- Front cover for one side of a gas cabinet's base, with two flowmeters. It must come off forwards. One design serves left and right: 120 a year.
- Datum: panel centreline, foot rail's top, frame's front face; mm.
- Opening: 815.3 wide, 231.9 high. A floor lip stands 25.4 back.
- Two pins, 5 diameter and 6 long, hang from the upper rail at ±330, 12.7 back. M4 screws rise through the foot rail below them.
- Meters, 0.25 kg each, at ±188, centred 110.6 high: ports 139.7 apart, with fittings 17 across flats screwed in from behind; 10-32 inserts 88.9 apart.
- A 9.6 cable bundle drops from the upper rail at the centreline, 12.7 back. On the right-hand panel another enters from the right, 114.7 high. Both stay when the panel comes off.
- Wiped with dilute alcohol.

Service from the front decides this panel's shape: it hooks on above, stands on the foot rail and is screwed from below, so no screw shows. It is a four-sided tray of 1.21 mm stainless 304, laser cut and folded.

- **Size.** At 812.3 × 229.4 mm it has 1.5 mm at each end and 2.5 mm above. That upper gap lets it lift and swing in, and the 6 mm pins still reach 3.5 mm past the flange's outer face.
- **Flanges.** They are 21 mm deep, 4.4 mm short of the floor lip. The upper one has 12 × 5.5 mm slots for the pins, the lower one 5.4 mm holes for clinch nuts.
- **Meter holes.** 22 mm passes a fitting's hexagon, 19.6 mm over its corners, so it tightens on the meter and not on the sheet. The screw holes are 5.5 mm.
- **Cable notches.** They are 26 mm wide, start 7 mm behind the face and are open to the rear, so the panel leaves the cables in place. The left panel doesn't use its end notch.

The model, in build123d:

```python
"""Meter panel. x runs along it from its centreline, and y up from the middle of the opening, 115.95 above the foot rail's top; the outer face lies on z = 0 and the flanges point to -z, into the cabinet."""

from build123d import *

T, BEND_R = 1.21, 1.6  # 18 gauge sheet and its inside bend radius
FOLD = T + BEND_R
TUBE = 25.4
HALF = TUBE / 2
PITCH = 420
FOOT_H = 50
POSTS = [PITCH * (i - 2.5) for i in range(6)]
END_X = POSTS[-1]
LOW_Z = FOOT_H + HALF
MID_Z = 320
RAIL_L = 2 * END_X - TUBE
STRUT_L = MID_Z - LOW_Z - TUBE
BASE_Z = (LOW_Z + MID_Z) / 2
LOOM_NOTCH = (26, 7)
CENTRE_W = 444
PANEL_GAP = 1.5
PANEL_TOP_GAP = 2.5
PANEL_D = 21
PANEL_H, PANEL_Z = STRUT_L - PANEL_TOP_GAP, -PANEL_TOP_GAP / 2
METER_W = (RAIL_L - CENTRE_W) / 2 - 2 * PANEL_GAP
METER_SCREW_X = 330
CLINCH_D = 5.4
PIN_SLOT = (12, 5.5)
METER_SPAN = 376
METER_PORTS = 139.7
METER_INSERTS = 88.9
METER_Z = 186
DOWN = (Align.CENTER, Align.CENTER, Align.MAX)


def folded(length, *outside):
    """A strip along x, folded to a line of (y, z) points on its outside."""
    with BuildPart() as strip:
        with BuildSketch(Plane.YZ):
            with BuildLine():
                FilletPolyline(*outside, radius=FOLD)
                offset(amount=T, side=Side.RIGHT)
            make_face()
        extrude(amount=length / 2, both=True)
    return strip.part


def channel(length, width, depth, lip=0):
    line = [(-width / 2, -depth), (-width / 2, 0), (width / 2, 0), (width / 2, -depth)]
    return folded(length, *([(lip - width / 2, -depth), *line, (width / 2 - lip, -depth)] if lip else line))


def pan(w, h, depth, lip=0):
    """Four flanges; lip turns the two along x inward."""
    with BuildPart() as tray:
        add(channel(w - 2 * FOLD, h, depth, lip))
        add(channel(h - 2 * FOLD, w, depth), rotation=(0, 0, 90))
    return tray.part


def base_panel(width, screw_x, notches):
    """Hooks over two pins under the sill rail, stands on the foot rail and is screwed through it from below."""
    blank, (notch_w, notch_from) = pan(width, PANEL_H, PANEL_D), LOOM_NOTCH
    with BuildPart() as panel, Locations((0, PANEL_Z)):
        add(blank)
        with Locations(*[(x, y, -notch_from) for x, y in notches]):
            Box(notch_w, notch_w, PANEL_D, align=DOWN, mode=Mode.SUBTRACT)
        with BuildSketch(Plane.XZ), Locations((-screw_x, -HALF), (screw_x, -HALF)):
            Circle(CLINCH_D / 2)
        extrude(amount=PANEL_H, mode=Mode.SUBTRACT)
        with BuildSketch(Plane.XZ), Locations((-screw_x, -HALF), (screw_x, -HALF)):
            SlotOverall(*PIN_SLOT)
        extrude(amount=-PANEL_H, mode=Mode.SUBTRACT)
    return panel.part


with BuildPart() as panel:
    add(base_panel(METER_W, METER_SCREW_X, [(0, PANEL_H / 2), (METER_W / 2, 0)]))
    for d, apart in ((22, METER_PORTS), (5.5, METER_INSERTS)):
        with Locations((0, METER_Z - BASE_Z)), GridLocations(METER_SPAN, apart, 2, 2):
            Hole(d / 2, 2 * T)

result = panel.part
```
